A bank of 22 pressed radiator panels on an outdoor transformer needs a pipe along its top and another along its bottom, 1500 mm apart, to feed hot ester through every panel; this part is the side of that pipe to which the panels are welded, and a plain shell closes it afterwards. From the back of its end flange, the panels stand at 45 mm pitch from 119 to 1064 mm, and an end cap follows at 1095 mm; each panel has an open neck of 114.3 mm bore, 40 mm wide, which ends 10 mm short of the pipe's axis. It holds up to 83 kPa (69 at the relief device, 14 from the fluid's height) and half the weight of 22 panels of about 20 kg filled, and 600 are needed a year.

Neighbouring necks are only 45 − 40 = 5 mm apart, too close for a torch, so each panel has to be welded from inside the pipe. That rules out a closed tube. I make the header as an open half, laser-cut from 4 mm steel, rolled, and galvanised with its bank.

It has 22 slots, each 28 mm wide. The sheet therefore covers 6 mm of the neck on either side, and the weld runs along the slot's rim. Strips of 17 mm remain between slots. The slots stop at the flat lips that the rolls leave, so about 16 mm of unbroken steel runs along each edge.

I roll it to 113 mm, not 114.3, because the flat lips stand wider than a true circle and would otherwise foul the necks. The lips' inner corners meet those of the closing shell and leave a small vee outside for the seam weld. Pressure asks little: 0.083 × 52.5/4 = 1.1 MPa round the plain shell.

The part in CadQuery (millimetres):

```python
"""Header. The half that lies in the panels' necks. While it is open, the rim of each slot is welded to its panel from inside."""

from math import cos, radians, sin
import cadquery as cq

TANK_W = 810
PANELS = 22
PANEL_PITCH = 45
PANEL_X = 658
HEADER_D = 114.3
HEADER_END = 1634
HEADER_SHEET, HEADER_ARC, HEADER_ROLL_D, PANEL_FEED = 4, 146, 113, 28  # rolled a little tight, so that its lips enter the necks
HEADER_EASE = (HEADER_D - HEADER_ROLL_D) / 2
STUB_L = 86
RAD_FLANGE_T = 18
VALVE_T = 30
HEADER_X = TANK_W / 2 + STUB_L + VALVE_T + RAD_FLANGE_T

PANEL_XS = [PANEL_X + k * PANEL_PITCH for k in range(PANELS)]


def half_pipe():
    """The rolls leave a flat lip at each edge; the lips of two halves form the vee for their weld."""
    inner, outer, long, wrap = HEADER_ROLL_D / 2 - HEADER_SHEET, HEADER_ROLL_D / 2, HEADER_END - HEADER_X, radians(HEADER_ARC / 2)
    lip = (inner * cos(wrap) + HEADER_EASE) / sin(wrap)

    def edge(side, radius, along=0):
        return side * (radius * sin(wrap) + along * cos(wrap)), along * sin(wrap) - radius * cos(wrap)

    return (
        cq.Workplane("XY", origin=(0, -HEADER_EASE, 0))
        .moveTo(*edge(1, inner, lip))
        .lineTo(*edge(1, inner))
        .threePointArc((0, -inner), edge(-1, inner))
        .lineTo(*edge(-1, inner, lip))
        .lineTo(*edge(-1, outer, lip))
        .lineTo(*edge(-1, outer))
        .threePointArc((0, -outer), edge(1, outer))
        .lineTo(*edge(1, outer, lip))
        .close()
        .extrude(long)
    )


slots = (
    cq.Workplane("XZ")
    .pushPoints([(HEADER_D * 5 / 8, x - HEADER_X) for x in PANEL_XS])
    .rect(HEADER_D * 3 / 4, PANEL_FEED)
    .revolve(HEADER_ARC, (0, 0, 0), (0, 1, 0))
    .rotate((0, 0, 0), (0, 0, 1), 270 - HEADER_ARC / 2)
)

result = half_pipe().cut(slots)
```
